On a robot's wrist, a belt pulley drives a strain wave reducer through an 8 mm shaft. You are designing the cap that closes the reducer and carries that shaft.

Everything counts outward from the rear face of the reducer's flange. The flange is 79 mm across with six holes for M4 screws on a 71 mm circle; an O-ring of 53 mm bore lies in its face. A boss 48 mm across stands 3 mm proud. All this sits in a pocket of 81 mm. The pulley begins at 24.5 mm, and the belt, which pulls sideways with about 110 N at the motor's peak, is centred at 31 mm. Use two sealed 608 bearings (8 x 22 x 7) and an 8 x 18 x 5 lip seal: grease inside, a dry belt outside. 1,500 a year.

With the belt beyond both bearings, their spacing decides the load. I use the whole length there is: one seat from 4 to 11 mm, the other from 17 to 24, half a millimetre short of the pulley. Their centres are 13 mm apart, so the outer bearing takes 110 × 23.5 / 13 = 200 N and the inner one about 90 N.

The seal fits in the 6 mm between them, in an 18 mm bore whose ends are also the shoulders for the bearings.

All of it is round and on one axis, so the cap is turned from 6061-T6. The flange is 79 mm across and 5 mm thick, with six 4.5 mm holes. Inside the screw heads it thickens to 8 mm, to stiffen the root of the 32 mm boss, which leaves 5 mm of wall round the bearings. A 48 mm recess, 3.5 mm deep, centres the cap on the reducer's boss and clears its end by half a millimetre. It runs under the root of the 32 mm boss, where 4.5 of the 8 mm are left.

CAD program (FreeCAD, mm):

```python
"""Input cap."""

import math
import FreeCAD as App
import Part
from FreeCAD import Vector

UP = Vector(0, 0, 1)
STOCK = 3  # a hole's cutter reaches so far above its mouth
LEAD = 0.5  # lead-in chamfer of seats and spigots
BEARING_GRIP = 0.01  # N7 seat of a ball bearing
CLEAR = {3: 3.4, 4: 4.5, 5: 5.5, 6: 6.6, 8: 9, 10: 11, 12: 13.5}


def ring(pcd, count, start=0, z=0):
    angles = [math.radians(start + 360 * k / count) for k in range(count)]
    return [Vector(pcd / 2 * math.cos(a), pcd / 2 * math.sin(a), z) for a in angles]


def turned(*profile):
    """Revolves corners (r, z) about Z."""
    points = [Vector(r, 0, z) for r, z in profile]
    face = Part.Face(Part.makePolygon(points + points[:1]))
    return face.revolve(Vector(0, 0, 0), UP, 360)


def chamfered(profile):
    """Corners of a turned section; a third number chamfers that corner."""
    points = []
    for k, (u, v, *size) in enumerate(profile):
        if not size:
            points.append((u, v))
            continue
        for other in (profile[k - 1], profile[(k + 1) % len(profile)]):
            share = size[0] / math.dist((u, v), other[:2])
            points.append((u + (other[0] - u) * share, v + (other[1] - v) * share))
    return points


# strain wave reducer, high-torque unit 17 with crossed roller bearing, 80 to 1, 29 N m
REDUCER_BACK, REDUCER_FLANGE = 48, 79
REDUCER_PCD, REDUCER_COUNT, REDUCER_SCREW = 71, 6, 4

INPUT_BEARING = (8, 22, 7, 12.5)
INPUT_CAP_T, INPUT_CAP_HEIGHT, INPUT_CAP_BOSS, INPUT_CAP_RECESS = 5, 24, 32, 3.5
INPUT_SEAL = (8, 18, 5)  # between the bearings: shaft, outside, width
INPUT_SEATS = (INPUT_CAP_RECESS + 0.5, INPUT_CAP_HEIGHT - INPUT_BEARING[2])
INPUT_BORE_R = (INPUT_BEARING[1] - BEARING_GRIP) / 2
INPUT_CAP_SECTION = chamfered([
    (INPUT_SEAL[1] / 2, INPUT_SEATS[0] + INPUT_BEARING[2]), (INPUT_BORE_R, INPUT_SEATS[0] + INPUT_BEARING[2]), (INPUT_BORE_R, INPUT_CAP_RECESS, 0.3),
    (REDUCER_BACK / 2, INPUT_CAP_RECESS), (REDUCER_BACK / 2, 0, LEAD), (REDUCER_FLANGE / 2, 0, LEAD), (REDUCER_FLANGE / 2, INPUT_CAP_T, LEAD),
    (30, INPUT_CAP_T), (27, INPUT_CAP_T + 3), (INPUT_CAP_BOSS / 2, INPUT_CAP_T + 3), (INPUT_CAP_BOSS / 2, INPUT_CAP_HEIGHT, LEAD),
    (INPUT_BORE_R, INPUT_CAP_HEIGHT, 0.3), (INPUT_BORE_R, INPUT_SEATS[1]), (INPUT_SEAL[1] / 2, INPUT_SEATS[1])])
INPUT_CAP_HOLES = [
    Part.makeCylinder(CLEAR[REDUCER_SCREW] / 2, INPUT_CAP_T + 2 + STOCK, place, UP)
    for place in ring(REDUCER_PCD, REDUCER_COUNT, 180 / REDUCER_COUNT, -2)]

cap = turned(*INPUT_CAP_SECTION)
cap = cap.cut(INPUT_CAP_HOLES)

result = cap
Part.show(result)
```
